The rover's battery is a sealed module that bolts to its tail. Design its housing, open to the front, for 50 rovers a year. Origin: the open face, on the rover's middle, at the body's lower edge.

- A flat 3 mm lid and the body ahead are 204 mm wide, with 24 mm lower corners. The deck's underside is 88 mm up.
- Pack: 38 mm deep, 70 wide, 57 high, centred 46 mm up.
- Lid: M3 screws at ±60 mm, 6 up, and ±38 mm, 82 up; 2 mm foam seals it. Its 17 mm power socket, 76 mm to the left and 27 up, reaches 15 mm into the housing.
- Body: M5 screws from behind at ±72 mm, 78 up, and in the middle, 9 up.
- Rear face: a 19 mm button and an 8 mm charging jack, 58 mm either side, 48 up.
- At full swing a wheel motor's 34 mm end rises each side, centred 22 mm back and 5 mm below the origin, its face 94 mm from the middle. Its wires bow 15 mm further in.
- Rain, mud, IP65.

A hollow shell with pockets, ribs and slanted corners, fifty times a year, is a job for printing. PETG stands damp. It is printed on its tail, and clear paint closes the pores.

The walls are 5 mm at the mouth, and 4.6 mm along the top, enough for a 2.4 mm groove. The groove is 1.4 mm deep, so the 2 mm foam is squeezed by nearly a third. It bends inward round each 15 mm screw rib, which keeps every screw hole outside the seal.

The pack slides into a pocket with 0.3 mm of play and 2 mm walls, open at the sides for its leads. The M5 heads sink from behind until 5 mm of plastic remains under them.

A rounded corner would touch the rising motor and trap its wires. Both lower corners are therefore cut back at 45°, 26 mm deep from the sharp corner. The cut ramps in behind the mouth, so the sealing flange stays whole.

The top ends 0.4 mm under the deck.

The part in CadQuery (millimetres):

```python
"""Battery box. x runs forward, y to the left and z up; the brief's origin lies at x = -148, y = 0, z = 107."""

import cadquery as cq

CLEAR = {2: 2.2, 2.2: 2.7, 2.5: 2.7, 3: 3.4, 4: 4.5, 5: 5.5}
INSERT_HOLES = {2.5: 3.5, 3: 4, 4: 5.6, 5: 6.4}  # brass heat-set inserts: their maker's holes
SINK_M5 = 10.5
LEAD_IN = 0.5
WALL = 3
CELL = 20
PIVOT_Z, DECK_Z, DECK_T = 155, 198, 3
BODY_TOP = DECK_Z - DECK_T
FRAME_RAIL_Y = 72
BODY = (102, 107, 202, 24)
BOX_ROOM = (97, 112, 190, 19)
COVER_REAR = -145
TAIL_MOUTH = COVER_REAR - WALL  # the battery's lid lies between its box and the rear cover
TAIL = [(TAIL_MOUTH, *BODY), (-163, 101, 108, 201, 24), (-180, 96, 113, 197, 22), (-192, 87, 121, 192, 17)]
TAIL_ROOM = [(TAIL_MOUTH, *BOX_ROOM), (-163, *BOX_ROOM), (-178, 93, 116, 190, 19), (-189, 85, 123, 186, 15)]
FACET_START, FACET_FULL, FACET_DEEP = -146, -159, 26  # the tail's lower corners are cut back at 45 degrees: x of the ramp's ends, depth from the sharp corner
GASKET_OUT = 3.6
GASKET_W = 2.2
GROOVE_DEPTH = 1.4
LID_PLAY = 0.4
PACK, PACK_Z = (38, 70, 57), 153  # six 18650 cells
TAIL_BOLTS = [(-FRAME_RAIL_Y, BODY_TOP - CELL / 2), (FRAME_RAIL_Y, BODY_TOP - CELL / 2), (0, 116)]
BATTERY_SCREWS, TAIL_RIB = [(side * y, z) for side in (-1, 1) for y, z in ((60, 113), (38, 189))], 15
BUTTON_AT = (58, 155)
CHARGE_AT = (-58, 155)
TAIL_END, TAIL_SEAT, TAIL_SCREWS = TAIL[-1][0], TAIL_MOUTH - 5, TAIL_BOLTS + BATTERY_SCREWS


def across(x):
    """The workplane square to the x axis; it carries y and z."""
    return cq.Workplane("YZ", origin=(x, 0, 0))


def pad(start, end, half_width, bottom, top):
    """A block between its limits, from start to end along x."""
    return across(start).center(0, (bottom + top) / 2).rect(2 * half_width, top - bottom).extrude(end - start)


def section(half_width, bottom, top, r):
    return (
        cq.Sketch()
        .push([(0, (bottom + top) / 2)])
        .rect(2 * half_width, top - bottom)
        .reset()
        .vertices()
        .fillet(r)
        .reset()
    )


def lofted(rows):
    wires = [section(*sizes).faces().val().moved(across(x).plane.location).outerWire() for x, *sizes in rows]
    return cq.Workplane(obj=cq.Solid.makeLoft(wires))


def edge_slots(points, width, start, end):
    """From each point up or down, to beyond the body's nearer edge."""
    slots = across(start)
    for y, z in points:
        way, edge = (1, BODY[2] + 5) if z > PIVOT_Z else (-1, BODY[1] - 5)
        slots = (
            slots.moveTo(y - width / 2, edge)
            .lineTo(y - width / 2, z)
            .threePointArc((y, z - way * width / 2), (y + width / 2, z))
            .lineTo(y + width / 2, edge)
            .close()
        )
    return slots.extrude(end - start)


def mouth(out):
    """The opening of a sealed box, grown by out; it passes inside the ribs of the screws."""
    half, bottom, top, r = BOX_ROOM
    start = TAIL_MOUTH - GROOVE_DEPTH
    return (
        across(start)
        .placeSketch(section(half + out, bottom - out, top + out, r + out))
        .extrude(GROOVE_DEPTH)
        .cut(edge_slots(TAIL_SCREWS, TAIL_RIB - 2 * out, start, TAIL_MOUTH))
    )


def gasket_ring(play=0):
    return mouth(GASKET_OUT + play).cut(mouth(GASKET_OUT - GASKET_W - play))


def tail_facets(body, wall):
    """Behind the gasket's flange, both lower corners make room for the rear motors' caps and wires, which rise there with the rockers."""
    ramp = [
        (FACET_START + wall, wall),
        (FACET_FULL + wall, FACET_DEEP + wall),
        (TAIL_END - 1, FACET_DEEP + wall),
        (TAIL_END - 1, wall),
    ]
    for side in (-1, 1):
        corner = cq.Plane(origin=(0, side * BODY[0], BODY[1]), xDir=(1, 0, 0), normal=(0, -1, -side))
        body = body.cut(cq.Workplane(corner).polyline(ramp).close().extrude(FACET_DEEP + wall, both=True))
    return body


def pocket(start, out):
    return pad(start, TAIL_MOUTH, wide / 2 + out, PACK_Z - high / 2 - out, PACK_Z + high / 2 + out)


deep, wide, high = PACK

room = (
    tail_facets(lofted(TAIL_ROOM), WALL)
    .cut(pocket(TAIL_END, 2.3))
    .cut(edge_slots(TAIL_SCREWS, TAIL_RIB, TAIL_END, TAIL_MOUTH))
)

part = (
    tail_facets(lofted(TAIL), 0)
    .cut(pad(TAIL_END, TAIL_MOUTH, BODY[0] + 1, BODY_TOP - LID_PLAY, BODY[2] + 5))
    .cut(room)
    .cut(pocket(TAIL_MOUTH - deep - 0.2, 0.3))
    .cut(pad(TAIL_MOUTH - deep + 6, TAIL_MOUTH, wide / 2 + 3, PACK_Z - 12, PACK_Z + 12))
)

# Every screw stays outside the gasket
part = part.cut(gasket_ring(0.1))

# For heat-set inserts, with a lead-in that takes the melt
part = (
    part.copyWorkplane(across(TAIL_MOUTH))
    .pushPoints(BATTERY_SCREWS)
    .cskHole(INSERT_HOLES[3], INSERT_HOLES[3] + 2 * LEAD_IN, 90, depth=6)
)

part = (
    part.copyWorkplane(across(TAIL_END))
    .pushPoints(TAIL_BOLTS)
    .circle(CLEAR[5] / 2)
    .cutBlind(TAIL_MOUTH - TAIL_END)
    .pushPoints(TAIL_BOLTS[:2])
    .circle(SINK_M5 / 2)
    .cutBlind(TAIL_SEAT - TAIL_END)
    .cut(edge_slots(TAIL_BOLTS[2:], SINK_M5, TAIL_END, TAIL_SEAT))
    .pushPoints([BUTTON_AT])
    .circle(19.3 / 2)
    .cutBlind(WALL)
    .pushPoints([CHARGE_AT])
    .circle(8.3 / 2)
    .cutBlind(WALL)
)

result = part
```
